Background: in a hand-cranked V8 display, two connecting rods, one for each bank, share a crankpin. Both must run in the same plane, because the banks are not staggered. Datum: the crankpin's centre.

Requirements:
- Crankpin 3.8 mm, with a 9.5 mm throw; spacers on it leave 5 mm for both rods together.
- Wrist pin 3 mm, 22 mm away and parallel.
- The piston end works in a slot 5 mm wide, 11 mm long and 7.5 mm deep, with the wrist pin 3.5 mm inside its mouth.
- The rod swings 26 degrees each way.
- Push and pull of about 5 N at up to 120 rpm.
- Rods are threaded onto the pin from its end.
- 160 a year, preferably of one shape for both banks.

To share a plane, the two big ends are half-lapped. The rod is 4.4 mm thick, which leaves 0.3 mm a side in the piston's slot. Its crankpin eye is cut to 2.1 mm, so two of them lie together with 0.2 mm between. Turned over, the same rod fits the other bank. The lap is cut to a radius of 5.2 mm, well clear of the other rod's eye, 3.6 mm in radius.

Because the pin comes in from its end, the eyes can stay closed, with 1.6 mm of wall at the crankpin. At the lapped eye, 5 N on 6.7 mm² is under 0.8 MPa, so PLA is plenty.

The small eye is 6.2 mm across and leaves 0.9 mm to the slot's floor. The rod prints flat with its lap up, so the layers run round both eyes. These are then reamed to 4 and 3.2 mm in one jig, each for 0.2 mm of play.

CAD program (OpenSCAD, mm):

```openscad
// Rod. The big end lies at the origin. Turned over, the same rod serves the other bank.

$fn = 96;
eps = 0.01;

ROD_CENTRES = 22;
RUN_HOLE = 4;
LEAD_IN = 0.3;
ROD_T = 4.4;
ROD_W = 3.2;
BIG_END_D = 7.2;
ROD_BLEND = 1.5;
LAP_R = 5.2;  // each big end is cut to half width, so that both rods lie in one plane
LAP_GAP = 0.2;
SMALL_END_D = 6.2;
WRIST_D = 3;
WRIST_PLAY = 0.2;  // in the rod only
WRIST_EYE_D = WRIST_D + WRIST_PLAY;

lap_t = (ROD_T - LAP_GAP) / 2;

module outline() {
    // the inside corners between the bar and its ends are rounded
    offset(r = -ROD_BLEND) offset(delta = ROD_BLEND) {
        translate([0, -ROD_W / 2]) square([ROD_CENTRES, ROD_W]);
        circle(d = BIG_END_D);
        translate([ROD_CENTRES, 0]) circle(d = SMALL_END_D);
    }
}

// A hole through a thickness t, with a lead-in at both rims.
module eye(d, t) {
    r = d / 2;
    rim = r + LEAD_IN + eps;
    rotate_extrude()
        polygon([
            [0, -eps], [rim, -eps], [r, LEAD_IN],
            [r, t - LEAD_IN], [rim, t + eps], [0, t + eps]
        ]);
}

module rod() {
    difference() {
        linear_extrude(ROD_T) outline();
        translate([0, 0, lap_t]) cylinder(r = LAP_R, h = ROD_T);
        eye(RUN_HOLE, lap_t);
        translate([ROD_CENTRES, 0, 0]) eye(WRIST_EYE_D, ROD_T);
    }
}

rod();
```
